This housing is the part of a robot's wrist that nods between the two cheeks of a fork. It holds a greased mitre pair whose axes cross at the datum: x is the nodding axis, z points to the tool.

- Cheeks: inner faces at x ±33.
- Reducer's output at x 24: 48 mm pilot, seven M4 screws on a 31 mm circle at 45° steps, none toward the tool. Peak torque 51 N m.
- Opposite: a 40 × 52 × 7 mm bearing from x -21 to -28, on a fixed stub. Its outer ring turns with the housing.
- Tool drive: flange 62 mm across, seated at z 44, with a 40 mm spigot reaching back to z 21 and six M3 screws on a 53 mm circle, the first at 30°.
- The gears sweep 36 mm across.
- Spatter outside. 200 a year.

Two hollow cylinders that cross at right angles are awkward to machine from solid, and light weight counts at the end of an arm. So the housing is sand-cast in A356, heat-treated to T6 and bored.

The barrel along x is about 66 mm across and faced to 61 mm long, which leaves 2.5 mm to each cheek. On the reducer's side a 5 mm web stays between the 48 mm seat and the gear room. The seven M4 screws share 51 N m at 15.5 mm radius, 470 N each.

On the other side the bearing's outer ring turns with the housing, so its seat is tight. The ring stands against a shoulder, and a groove beyond it takes a snap ring.

The 62 mm nose has a 40 mm bore, 24 mm deep, for the spigot, and a 37 mm bore behind it that clears the gears. An M6 thread underneath lets grease in.

CAD program (OpenSCAD, mm):

```openscad
// Swing housing.

$fn = 180;
eps = 0.01;

DRAFT = 1.5;
STOCK = 3;
LEAD_IN = 0.5;
PRESS = 0.01;
FORK_SIDE = 44;
CARTRIDGE_D = 40;
A5_OUTPUT_D = 48;
A5_OUTPUT_FACE = 24;
SWING_D = 66;
SWING_SIDE = 30.5;
NOSE_D = 62;
BEARING_D = 52;  // 6808
BEARING_WIDTH = 7;
SWING_BEARING_AT = 21;
SWING_RING_D = 53.8;
RING_GROOVE = 0.9;
SWING_RING_AT = SWING_BEARING_AT + BEARING_WIDTH;
SWING_WALL = 19;

// The face at x from the middle that looks to +x or -x; its own x runs along the piece's z.
module side(x, way = 1) {
    translate([way * x, 0, 0])
        rotate([0, -90, way > 0 ? 180 : 0])
            children();
}

module ring(circle, count, start = 0, first = 0) {
    for (k = [first : count - 1])
        rotate(start + 360 * k / count)
            translate([circle / 2, 0, 0])
                children();
}

// A round boss that is widest at the parting.
module boss(radius, length) {
    small = radius - length * tan(DRAFT);
    rotate([0, 90, 0])
        rotate_extrude()
            polygon([[0, -length], [small, -length], [radius, 0], [small, length], [0, length]]);
}

module bore(d, depth, above = eps) {
    translate([0, 0, -depth])
        cylinder(d = d, h = depth + above);
}

module seat(d, depth) {
    r = d / 2;
    rotate_extrude()
        polygon([[0, eps], [r + LEAD_IN, eps], [r + LEAD_IN, 0], [r, -LEAD_IN], [r, -depth], [0, -depth]]);
}

// Threads are drawn at their major diameter, with the tap's lead and the core hole below them.
module tap(d, pitch, depth) {
    bore(d, depth);
    bore(d - pitch, depth + 2 * pitch);
}

module swing_casting() {
    boss(SWING_D / 2 + 0.5, SWING_SIDE + STOCK);
    rotate_extrude()
        polygon([[0, 0], [NOSE_D / 2, 0], [NOSE_D / 2, FORK_SIDE + 2], [0, FORK_SIDE + 5]]);
}

module swing_cuts() {
    // Side faces
    for (way = [1, -1])
        side(SWING_SIDE, way)
            translate([6 - 50, -42, 0])
                cube([100, 84, STOCK + 3]);

    // Output side
    side(SWING_SIDE) seat(A5_OUTPUT_D, SWING_SIDE - A5_OUTPUT_FACE);
    side(A5_OUTPUT_FACE) ring(31, 8, first = 1) bore(4.5, 6);

    // Bearing side
    side(SWING_SIDE, -1) seat(BEARING_D - 2 * PRESS, SWING_SIDE - SWING_BEARING_AT);
    side(SWING_RING_AT + RING_GROOVE, -1) bore(SWING_RING_D, RING_GROOVE, above = 0);
    side(SWING_BEARING_AT, -1) bore(47, SWING_BEARING_AT + SWING_WALL);

    // Nose
    translate([0, 0, FORK_SIDE]) {
        cylinder(d = NOSE_D + 8, h = STOCK + 3);
        seat(CARTRIDGE_D, 24);
        translate([0, 0, -24]) bore(37, 10);
        ring(53, 6, 30) tap(3, 0.5, 10);
    }
}

module swing_fill() {
    translate([0, -SWING_D / 2 - 0.5, 0])
        rotate([90, 0, 0])
            tap(6, 1, 11);
}

difference() {
    swing_casting();
    swing_cuts();
    swing_fill();
}
```
